This piece covers the back of the last joint on the index, middle and ring fingers of a powered glove; we need 30,000 a year. Take the actuator's axis above the finger as datum. Two rigid saddles stand on your piece, 16.8 × 15.5 mm and, at the tip, 21 × 13 mm. Their soles are hollowed to 25 mm radius, 8 mm below the axis. Between them the axis runs 33 mm and curves 24° with the hand at rest.

The neighbouring piece meets yours under the middle of the first saddle and laps 7 mm beneath. The finger's side line, where the palm side is joined, lies 13 mm out and 5 mm below the crown at the first saddle, 12.5 and 5.5 mm at the second. The fingertip ends 12 mm past the second saddle's middle. The joint bends 0 to 60°, up to 10 mm below the finger's back. Each saddle pulls with up to 20 N along the axis, and has four 1.4 mm holes through its sole for tacking thread. Expect sweat.

The piece has to stretch over a bending joint, lie softly on skin and still hold two rigid saddles. Faced neoprene, 1.5 mm thick, does all three.

I heat-set it over a pad in the 24° rest curve instead of leaving it flat. From rest to 60° a joint 10 mm down then asks for 10 × 0.63 = 6.3 mm of stretch, on about 30 mm of cloth between the saddles. From flat it would be 10.5 mm.

Across the middle the outer face follows the 25 mm radius of the soles, so cement can grip most of the area that stands on this piece. At the tip saddle, 20 N on 17 × 13 mm is 0.09 MPa in shear. Only half of the first saddle stands here: 20 N on 16.8 × 7.75 mm would be 0.15 MPa. The pull also acts 8 mm above the cloth and tips the saddle: 20 × 8 = 160 N mm lifts one edge at the tip with 6 × 160 / (17 × 13²) = 0.33 MPa. That could peel cement off soft cloth, so each saddle must also be tacked down with thread through the holes in its sole. Toward the edges it turns down to the finger's side line, 26 mm across at the first saddle and 25 mm at the tip. The end is rounded, runs about 14 mm past the tip saddle's middle and droops nearly 2 mm, to meet the palm side over the fingertip.

The part in CadQuery (millimetres):

```python
"""End panel."""

import math
import cadquery as cq

BELLOWS_L, BELLOWS_ANGLE = 33, 24
BLOCK_L = 15.5
TIP_L = 13
CROWN = 8  # from the axis of the bellows down to the cloth
SOLE_R = 25
CLOTH_T = 1.5
FINGER_END = ((13, 5), (12.5, 5.5))  # the three long fingers end alike
TIP_ROUND, TIP_DROOP = 14.5, 2
BLOCK_ROWS, BELLOWS_ROWS, TIP_ROWS = (0, 7), (0.23, 0.5, 0.77), (-6, 0, 5, 9.5, 12.6, 14.2)
ACROSS = (-1, -0.88, -0.72, -0.52, -0.28, 0, 0.28, 0.52, 0.72, 0.88, 1)


def bow(radius, angle):
    """The move along an arc that sets out along y and curves down."""
    return cq.Location((0, 0, -radius), (1, 0, 0), -angle) * cq.Location((0, 0, radius))


def mix(a, b, part):
    return [p + (q - p) * part for p, q in zip(a, b)]


def on_bellows(run):
    """The place at a distance from the first fold of a bellows, whose origin is its middle; its necks run on straight."""
    curved = min(max(run, 0), BELLOWS_L)
    turn = BELLOWS_ANGLE * (curved / BELLOWS_L - 0.5)
    return bow(BELLOWS_L / math.radians(BELLOWS_ANGLE), turn) * cq.Location((0, run - curved, 0))


def stations():
    """The cross sections of the cloth: place, flanks, and the share of the round tip that lies behind."""
    rows = [(on_bellows(y - BLOCK_L / 2), FINGER_END[0], 0) for y in BLOCK_ROWS]
    rows += [(on_bellows(BELLOWS_L * part), mix(*FINGER_END, part), 0) for part in BELLOWS_ROWS]
    return rows + [(on_bellows(BELLOWS_L + TIP_L / 2 + y), FINGER_END[1], max(y, 0) / TIP_ROUND) for y in TIP_ROWS]


def drop(flanks, across, past):
    """How far the cloth lies under its crown; across runs from -1 to 1."""
    half, edge = flanks
    arch = half ** 2 / (2 * (SOLE_R - CLOTH_T))
    return arch * across ** 2 + (edge - arch) * across ** 6 + TIP_DROOP * past ** 4


def on_cloth(place, flanks, past, across):
    """A point on the inner face of the back of a digit."""
    across *= math.sqrt(1 - past ** 2)
    under = drop(flanks, across, past)
    point = place * cq.Location((across * flanks[0], 0, -CROWN - CLOTH_T - under))
    return cq.Vector(*point.toTuple()[0])


def evenly(points, count):
    curve = cq.Edge.makeSpline(points)
    return [curve.positionAt(j / (count - 1)) for j in range(count)]


def faired(rows):
    """The same rows with a further one between each two, on a smooth curve."""
    padded = [mix(rows[0], rows[1], -1), *rows, mix(rows[-1], rows[-2], -1)]
    between = [mix(mix(b, c, 0.5), mix(a, d, 0.5), -0.125) for a, b, c, d in zip(padded, padded[1:], padded[2:], padded[3:])]
    return [*(points for pair in zip(rows, between) for points in pair), rows[-1]]


def lifted(last, point):
    """The point of the cloth's outer face that lies over a point of its pad."""
    near = last.normalAt(point).normalized()
    far = last.normalAt(point + cq.Vector(0, 0, CLOTH_T / max(abs(near.z), 0.4))).normalized()
    mean = (near + far).normalized()
    return point + cq.Vector(0, 0, CLOTH_T * mean.dot(far) / max(abs(mean.z), 0.3))


def sheet(rows):
    """A smooth face through a net of points."""
    return cq.Face.makeSplineApprox(faired(list(zip(*faired(rows)))), tol=0.05, minDeg=3)


def shaped_panel(rows, count=13):
    """Cloth that is heat-set over a pad through these rows, and cut out along the lift of the pad."""
    net = faired([evenly(points, count) for points in rows])
    inner = sheet(net)
    outer = sheet([[lifted(inner, p) for p in points] for points in net])
    cuts = [cq.Face.makeRuledSurface(a, b) for a, b in zip(inner.Edges(), outer.Edges())]
    return cq.Solid.makeSolid(cq.Shell.makeShell([inner, outer, *cuts]))


rows = [[on_cloth(*station, across) for across in ACROSS] for station in stations()]
result = cq.Workplane(obj=shaped_panel(rows))
```
